- This is the working surface of a vacuum robot's roller: it beats dust loose and brings it to the suction opening.
- It covers an aluminium tube of 22 mm diameter and 162.5 mm length, and must not slip on it.
- The axis runs 20 mm above the floor, and can sink by 0.9 mm to follow it. The hood round the roller has an inside radius of 21 mm.
- The suction opening is 70 mm wide and lies near the middle of the length.
- Speed 1,100 rpm, clockwise as seen from the driven end; torque 0.05 N m, 0.15 N m at a jam.
- It should touch the floor steadily, without thumping, and let go of long hair.
- Hard floors and carpet, grit, some damp.
- 200,000 a year.

Steady contact settles the shape. Six fins stand 60° apart, and each twists by 62° from the end to the middle. The next fin therefore lands just before the last one leaves, and the roller doesn't thump. The second half mirrors the first, so the sideways forces of the two halves cancel.

The hand of the twist decides where the dust goes. The ends of each fin run 62° ahead of its middle, so with the roller turning clockwise they land first and gather the dust inward, to the suction opening. Turned end for end, the same roller would land with its middles first and push dust out to the ends, away from the opening. Nothing in its shape prevents this, so the driven end must get a paint mark as the part leaves the mould. Seen from that end, the fins turn anticlockwise on their way to the middle.

The fins reach a radius of 19.95 mm: they meet the floor as soon as the roller sinks a little, and clear the hood by 1 mm. They taper from 1.9 mm at the root to 1 mm at the tip, so they bend at the tip first and spring back. Hair has smooth rubber to slide on, with no bristles to knot into.

TPE is injection moulded straight over the tube, with a 1.6 mm base that joins the fins. TPE doesn't stick to bare aluminium, so the tube is first coated with a bonding primer that suits both. The bond then carries the torque, and nothing has to be pulled over 162.5 mm of tube. The twisted fins undercut the mould, but the rubber is soft enough to peel out of two plain halves.

CAD program (CadQuery, mm):

```python
"""Roller sleeve. Along z from the driven end; its fins meet in chevrons at the middle."""

import cadquery as cq

ROLLER_R = 20
FINS = 6
FIN_TWIST = 62
CORE_X = (-77.5, 85)
CORE_D = 22

CORE_L = CORE_X[1] - CORE_X[0]

half, r = CORE_L / 2, CORE_D / 2 + 1.6
fin = [(r - 1, -1), (ROLLER_R - 0.05, -0.5), (ROLLER_R - 0.05, 0.5), (r - 1, 1)]
section = (
    cq.Sketch()
    .circle(r)
    .parray(0, 0, 360, FINS)
    .polygon(fin + fin[:1])
    .reset()
    .clean()
)

sleeve = (
    cq.Workplane("XY", origin=(0, 0, half))
    .placeSketch(section)
    .twistExtrude(half, FIN_TWIST)  # from the middle outward, so that the ends land first
    .mirror("XY", (0, 0, half), union=True)
    .cut(cq.Workplane("XY").circle(CORE_D / 2).extrude(CORE_L))
)

result = sleeve
```
